- Upper part of a garment steamer's boiler: holds 35 mm of water and leads 46 g/min of steam up to a hose.
- Datum: centre of the heater plate's wet face; z up, in mm.
- Heater plate: 116 across, six 3.5 screws from below on radius 52.5. Its gasket ring, 87.8 to 96.6 across, stands 0.5 proud.
- Two posts carry the boiler at (±68, 0), z 0; 3.5 screws.
- Housing: seals round the neck at z 187 with an O-ring 24 x 2.5 in a 28.1 bore.
- Hose fitting: 17.8 across, enters 17 deep from the neck's end at z 222, sealed by an O-ring 15 x 2.
- Feed tube: 10 bore, axis at z 6, leaving at 45 degrees between x and y, its end at radius 61.
- Boiling water; 0.1 bar at worst. The plate is cut off at 130 °C, with a 240 °C fuse behind it.
- 200,000 a year.

PPS with 40% glass suits a part that is bolted to a plate which may run well past 130 °C when dry, and that holds boiling water every day. Injection moulding gives it flat sealing faces and a barb in one piece.

Splashing is kept out of the hose by height. Above the water the room is about 60 mm across, so 46 g/min of steam (1.3 L/s) rises at only 0.45 m/s and droplets can fall back. At z 104 it begins to funnel into the neck.

The foot widens to 84 mm inside, to cover the heated area. Walls are 2.5 mm and the flange 4.2 mm, with six bosses that rise to z 15 for the screws.

The mould parts through the feed barb. A slide forms the barb's bore and its sealing cone in one ring of steel, so no parting line crosses the place where the tube seals.

The part in FreeCAD (millimetres):

```python
"""Steam chamber."""

from math import cos, radians, sin, sqrt, tan

import FreeCAD as App
import Part
from FreeCAD import Vector

BARB_L = 5
BOILER_Z = 57
FLANGE_R = 58
FLANGE_T = 4.2
BOILER_PORT = 6
BOILER_EARS = [(-68, 0), (68, 0)]
RING_SCREWS = [(52.5 * cos(radians(a)), 52.5 * sin(radians(a))) for a in range(15, 360, 60)]
FEED_ANGLE = 45
FEED_D = (15, 10)
FEED_BORE = 7.8
CLEARANCE_HOLE = 4
OUTLET_Z = 279
ORIGIN = Vector(0, 0, 0)
Z_AXIS = Vector(0, 0, 1)
TO_X = App.Placement(ORIGIN, App.Rotation(Vector(0, 1, 0), 90))


def lean(depth, degrees=1):
    return abs(depth) * tan(radians(degrees))


def put(shape, places):
    return [shape.translated(Vector(x, y, 0)) for x, y in places]


def turned(*points):
    """An outline of (radius, z) revolved about z."""
    outline = [Vector(r, 0, z) for r, z in points]
    return Part.Face(Part.makePolygon(outline + outline[:1])).revolve(ORIGIN, Z_AXIS, 360)


def peg(d, z0, z1, draft=1):
    """A boss or hole that is d across at z0 and narrows toward z1."""
    return turned((0, z0), (d / 2, z0), (d / 2 - lean(z1 - z0, draft), z1), (0, z1))


def pilot(screw, mouth, floor, share=0.8):
    """The hole for a tapping screw: that share of its diameter halfway down, 0.85 in glass-filled resin."""
    return peg(share * screw + lean(floor - mouth, 0.6), mouth, floor, 0.6)


def rectangle(x, y, z, radius=0):
    """A centred x by y wire at height z, its corners rounded to the radius."""
    a, b = x / 2, y / 2
    if not radius:
        corners = [Vector(-a, -b, z), Vector(a, -b, z), Vector(a, b, z), Vector(-a, b, z)]
        return Part.makePolygon(corners + corners[:1])
    c, d = a - radius, b - radius
    m = radius / sqrt(2)
    ends = [(-c, -b), (c, -b), (a, -d), (a, d), (c, b), (-c, b), (-a, d), (-a, -d)]
    ends = [Vector(px, py, z) for px, py in ends + ends[:1]]
    middles = [(c + m, -d - m), (c + m, d + m), (-c - m, d + m), (-c - m, -d - m)]
    edges = []
    for i, (px, py) in enumerate(middles):
        start, bend, end = ends[2 * i:2 * i + 3]
        edges.append(Part.LineSegment(start, bend).toShape())
        edges.append(Part.Arc(bend, Vector(px, py, z), end).toShape())
    return Part.Wire(edges)


def block(x, y, z0, z1, radius=0, draft=1):
    """A pad or pocket that is x by y at z0 and narrows toward z1."""
    outlines = []
    for z, less in ((z0, 0), (z1, lean(z1 - z0, draft))):
        outlines.append(rectangle(x - 2 * less, y - 2 * less, z, radius - less if radius else 0))
    return Part.makeLoft(outlines, True, True)


def barb(bore, root, tip):
    """A tail for a hose of that bore; a clamp or ferrule lies behind its crest."""
    r = bore / 2
    return turned((0, root), (r + 0.1, root), (r + 0.1, tip - BARB_L), (r + 0.5, tip - BARB_L), (r - 0.2, tip), (0, tip))


BOILER_FEED = App.Placement(Vector(0, 0, BOILER_PORT), App.Rotation(Z_AXIS, FEED_ANGLE)) * TO_X
BOILER_BARB = (36, 73)


def barb_core(root, tip):
    return peg(FEED_BORE, tip + 1, root - 4, 0.55)


def ears(places):
    return block(2 * places[1][0] + 14, 16, FLANGE_T, 0, 7).translated(Vector(0, places[1][1], 0))


top = OUTLET_Z - BOILER_Z

# bed of the barb
bed = (
    block(20, FEED_D[1] + 0.6, FLANGE_T, BOILER_PORT)
    .translated(Vector(50, 0, 0))
    .common(peg(2 * FLANGE_R - 0.4, 0, 10, 0))
    .rotated(ORIGIN, Z_AXIS, FEED_ANGLE)
)

chamber = turned((0, 0), (FLANGE_R - 0.05, 0), (FLANGE_R, FLANGE_T), (44.5, FLANGE_T), (44.4, 6.3), (33.7, 14.3), (32.2, 105), (14.5, 136), (12.6, 143), (11.6, top), (0, top))
chamber = chamber.fuse(ears(BOILER_EARS))
chamber = chamber.fuse(put(peg(8, FLANGE_T, 15), RING_SCREWS))
chamber = chamber.fuse(barb(FEED_D[1], *BOILER_BARB).transformed(BOILER_FEED.toMatrix()))
chamber = chamber.fuse(bed).removeSplitter()
chamber = chamber.cut(turned((0, 0), (42, 0), (41.9, 5), (31.2, 13), (29.7, 104.2), (12.2, 135), (10.1, 142.5), (9, top - 19), (9.2, top - 1.5), (9.8, top), (0, top)))
chamber = chamber.cut(barb_core(*BOILER_BARB).transformed(BOILER_FEED.toMatrix()))
chamber = chamber.cut(put(pilot(3.5, 0, 12.5, 0.85), RING_SCREWS))
chamber = chamber.cut(put(peg(CLEARANCE_HOLE, FLANGE_T, 0), BOILER_EARS))

result = chamber.removeSplitter()
Part.show(result)
```
